When a crawler isn't hanging from its ropes, the lifting rings on its sides must be parked where the tracks can't catch them. Two rings share one parking place on the wall of an ABS box.

- Rings: 34 mm outside, 2 mm wire, each on a short chain.
- The chains hang in a plane 15 mm out from the wall; the rings should park in that plane.
- The running track begins 31 mm out from the wall.
- The wall is flat and sealed, and may not be drilled.
- A gloved hand hooks the rings on and off. Allow a 20 N tug.
- Splashing, hosing and spells under water: the crawler also swims.

Quantity: 40 a year.

A headed peg does the job: the rings pass over the head and hang on the neck behind it. The neck is 4 mm long, for two 2 mm wires side by side, and is centred 15 mm from the wall. It is 4.2 mm thick. The 10 mm head keeps the rings from shaking off, yet passes easily through their 30 mm opening.

Toward the wall the peg swells from 7 to 10 mm and stands on a 13 mm square foot, 3 mm thick, which is glued on with an adhesive that stands immersion. A 20 N tug puts 0.3 N m on the foot, or about 0.8 MPa at the edge of the glue. In the neck, 3 mm from its root, it gives about 8 MPa.

The clip ends 19 mm from the wall, 12 mm short of the track. PA12 is tough enough for knocks. Powder printing makes the undercut neck without a tool, which suits 40 small pieces a year.

The model, in CadQuery:

```python
"""Ring clip. Parks the lowering rings on the wall."""

import cadquery as cq

ANCHOR_L = 10
PLATE_T = 4
BAR = 20
MAST_Y = 160
CHEEK_Y = MAST_Y - BAR / 2 - PLATE_T
FRONT_WIDTH = 287
BOX_INSET = 1.5
RING_WIRE = 2
CLIP_NECK = 4.2
CLIP_HEAD = 10

SIDE_WALL = FRONT_WIDTH / 2 - BOX_INSET
CHAIN_OUT = ANCHOR_L + RING_WIRE / 2  # from the inner face of the plate that anchors it

reach = CHEEK_Y + CHAIN_OUT - SIDE_WALL

base = cq.Workplane("XY").rect(13, 13).extrude(3).edges("|Z").fillet(1.5)

stem = (
    cq.Workplane("XZ")
    .polyline([
        (0, 3),
        (10 / 2, 3),
        (7 / 2, reach - RING_WIRE),
        (CLIP_NECK / 2, reach - RING_WIRE),
        (CLIP_NECK / 2, reach + RING_WIRE),
        (CLIP_HEAD / 2, reach + RING_WIRE),
        (CLIP_HEAD / 2, reach + 2 * RING_WIRE),
        (0, reach + 2 * RING_WIRE),
    ])
    .close()
    .revolve(360, (0, 0), (0, 1))
    .faces(">Z").edges().fillet(1)
)

result = base.union(stem)
```
